Background: the first reduction gear of a model car's steering servo takes the motor's torque and passes it to the next wheel. The maker needs 10,000 a year and cannot hob teeth finer than module 0.3.

Requirements, with heights from the pad that the gear stands on:

- Turn freely on a fixed 1.5 mm steel pin.
- Mesh with the motor's steel pinion: module 0.25, 8 teeth, profile shift 0.35, axis 3.96 mm away, teeth up to 1.6 mm. Reduce its speed 2.875 times.
- Drive a 40-tooth wheel: module 0.3, profile shift -0.2, axis 8.1 mm away, from 2.0 to 3.2 mm. Reduce by 2.86.
- Stay below the cover's seat at 3.55 mm.
- Bear 13 mN m from the motor at stall, and about 8,700 rpm running free.

The two ratios set 23 teeth for the lower row and 14 for the upper. The lower row has to be module 0.25, which rules out hobbing here, so the gear is metal injection moulded in stainless 420 and hardened.

One piece also saves a joint between the rows. The upper row measures 4.92 mm over its tips and the lower row 5.13 mm at its roots. The small teeth therefore stand wholly inside the large ones, and the mould opens straight along the axis.

At stall the gear carries 13 x 2.875 = 37 mN m, or 18 N at the upper row's 2.1 mm pitch radius. The upper row is 1.9 mm long and overlaps the 1.2 mm wheel at both faces. The total height of 3.4 mm leaves 0.15 mm of end play. The bore is 1.56 mm, with a countersunk mouth at the top.

The model, in FreeCAD:

```python
"""First gear."""

import math
import FreeCAD as App
import Part
from FreeCAD import Vector

first_wheel, first_pinion = (0.25, 23, 0), (0.3, 14, 0.2)
backlash = 0.015
first_bore = 1.56
first_wheel_t = 1.5
first_face = 1.9
gear_mouth = 2.1


def tip_d(gear):
    return gear[0] * (gear[1] + 2 + 2 * gear[2])


def polar(r, angle):
    return Vector(r * math.cos(math.radians(angle)), r * math.sin(math.radians(angle)), 0)


def teeth(gear, thinner=backlash, pressure_angle=20):
    """Involute teeth, the first on +X."""
    module, count, shift = gear
    angle, pitch = math.radians(pressure_angle), module * count / 2
    base, root, tip = pitch * math.cos(angle), pitch - module * (1.25 - shift), tip_d(gear) / 2
    thick = module * (math.pi / 2 + 2 * shift * math.tan(angle)) - thinner

    def flank(r, side, turn):
        roll = math.acos(min(base / r, 1))
        half = math.degrees(thick / (2 * pitch) + math.tan(angle) - angle - math.tan(roll) + roll)
        return polar(r, turn + side * half)

    foot = max(base, root)
    middle = foot + 0.4 * (tip - foot)
    edges = []
    for k in range(count):
        turn = 360 * k / count
        following = 360 * (k + 1) / count
        if foot > root:
            edges.append(Part.LineSegment(flank(root, -1, turn), flank(foot, -1, turn)).toShape())
        edges.append(Part.Arc(flank(foot, -1, turn), flank(middle, -1, turn), flank(tip, -1, turn)).toShape())
        edges.append(Part.Arc(flank(tip, -1, turn), polar(tip, turn), flank(tip, 1, turn)).toShape())
        edges.append(Part.Arc(flank(tip, 1, turn), flank(middle, 1, turn), flank(foot, 1, turn)).toShape())
        if foot > root:
            edges.append(Part.LineSegment(flank(foot, 1, turn), flank(root, 1, turn)).toShape())
        edges.append(Part.Arc(flank(root, 1, turn), polar(root, turn + 180 / count), flank(root, -1, following)).toShape())
    return Part.Face(Part.Wire(edges))


top = first_wheel_t + first_face

wheel = teeth(first_wheel).extrude(Vector(0, 0, first_wheel_t))
pinion = teeth(first_pinion).extrude(Vector(0, 0, first_face))
pinion.translate(Vector(0, 0, first_wheel_t))
gear = wheel.fuse(pinion).removeSplitter()

# 90 degree countersink: as deep as its radius
gear = gear.cut(Part.makeCylinder(first_bore / 2, top))
gear = gear.cut(Part.makeCone(0, gear_mouth / 2, gear_mouth / 2, Vector(0, 0, top - gear_mouth / 2)))

result = gear
Part.show(result)
```
